Low on each flank of the robot, between the front and the rear bumper, a trim piece covers the drive wheel. It meets shoes, mops and the odd kick. The robot has one on each side, 6,000 a year, and we want to pay for one tool.

Measure from the floor under the axle. The bumpers end 140 mm ahead of it and 140 mm behind it. The trim continues their black outer surface, which lies 227 mm from the centre beside the axle, 224 at the tabs and 221 at the ends, and rounds off inward below 38 mm height. It should start at 28 mm and end at 80 mm, where the side wall begins. Two tabs of the base plate face outward at 210 mm from the centre, with M4 threads 110 mm ahead of and behind the axle, at height 58.

The tyre's outer face is at 208 mm, and that of the hub inside it, 134 mm across, at 206. A kick will push the trim in until it meets the wheel, and it must spring back.

It is unfilled black polypropylene, 3 mm thick and unpainted, so scuffs don't show a second colour. It is the same fore and aft, so the piece turned half round fits the other flank and one tool does for both.

The tabs lie 14 mm behind the surface. Two wells sink through that depth and rest on the tabs with a 2 mm floor. The M4 heads disappear in them, and a straight key reaches them from outside when a wheel needs service. The wells and wall draw the same way, sideways.

The ends stop 0.8 mm short of the bumpers. The lower edge follows the rounding and tucks in about 3 mm.

Between the screws, 220 mm apart, the strip is soft, but its curved lower edge would be too weak in ABS. The edge's inner corner lies 4.5 mm from the neutral axis, where a flat strip's face lies 1.5, and it meets the hub after 14 mm. In ABS it would then bear 12 x 2,200 x 4.5 x 14 / 220² = 34 MPa if the strip can turn at the screws, and 69 if it can't. ABS stands about 40, and the wells hold the strip nearly rigid, so a hard kick could leave it bent or cracked.

That is why I chose polypropylene. The edge stretches by up to 69 / 2,200 = 3.1%, whichever plastic it is; ABS yields at about 2%, polypropylene only past 5%. The tool must allow for its greater shrinkage, about 1.5% or 4 mm over the length; the model below gives the finished size. The kick is still to be tested.

The model, in CadQuery:

```python
"""Sill, at its finished size: the tool adds the shrinkage of polypropylene, about 1.5%."""

import math
import cadquery as cq

SIDES = (-1, 1)
CLEAR = {3: 3.4, 4: 4.5, 5: 5.5, 6: 6.6}  # clearance holes, ISO 273 medium
WALL = 3
DRAFT = 1
SEAM = 0.8
BUMPER_PLAN = (274, 227, 0.87)  # half depth, half width, fullness
BUMPER_Z, BUMPER_EDGE = (20, 118), 18
SILL_Z = (28, 80)
SILL_END = 140  # parts the black ring into two bumpers and two sills
BASE_THICK = 4
BASE_HALF = (201, 246)
TAB_Z = 58
SIDE_TAB_Y = 110
SHEET = 2


def slope(angle):
    return math.tan(math.radians(angle))


SILL_SEATS = [(BASE_HALF[0] + 2 * BASE_THICK + 1, end * SIDE_TAB_Y, TAB_Z) for end in SIDES]


def cone(seat, d, low, high, draft=DRAFT):
    """d across at low, and wider by its draft toward high."""
    x, y, z = seat
    return cq.Workplane(obj=cq.Solid.makeCone(
        d / 2, d / 2 + (high - low) * slope(draft), high - low,
        cq.Vector(x + low, y, z), cq.Vector(1, 0, 0)))


def well(part, seat, screw, within, long=45):
    """A pocket that sinks a screw's head from the outside down to its seat."""
    hole = (
        cq.Workplane("YZ", origin=seat)
        .workplane(offset=-1)
        .circle(CLEAR[screw] / 2)
        .extrude(SHEET + 2)
    )
    return (
        part.union(cone(seat, 2 * screw + 5, 0, long).intersect(within))
        .cut(cone(seat, 2 * screw + 0.6, SHEET, long + 20))
        .cut(hole)
    )


def poles(deep, wide, full, y=20):
    """The right half of a section as three curves: front corner, flank, rear corner."""
    corner = y + full * (deep - y)
    return [(0, -deep), (full * wide, -deep), (wide, -corner), (wide, -y), (wide, -y / 3),
            (wide, y / 3), (wide, y), (wide, corner), (full * wide, deep), (0, deep)]


def bumper_body(depth=0):
    """The black ring, smaller all round by a depth."""
    (deep, wide, full), (low, top) = BUMPER_PLAN, BUMPER_Z
    half = poles(deep - depth, wide - depth, full)
    points = half + [(-x, y) for x, y in half[-2::-1]]
    plan = cq.Workplane("XY", origin=(0, 0, low + depth)).moveTo(*points[0])
    for k in range(1, len(points), 3):
        plan = plan.bezier(points[k:k + 3], includeCurrent=True)
    return (
        plan.close()
        .extrude(top - low - 2 * depth)
        .faces("|Z")
        .edges()
        .fillet(BUMPER_EDGE - depth)
    )


region = cq.Workplane("XY", origin=(0, 0, SILL_Z[0])).box(
    400, 2 * (SILL_END - SEAM), SILL_Z[1] - SILL_Z[0], centered=(False, True, False)
)

part = bumper_body().intersect(region).cut(bumper_body(WALL))
for seat in SILL_SEATS:
    part = well(part, seat, 4, bumper_body(WALL / 2))

result = part
```
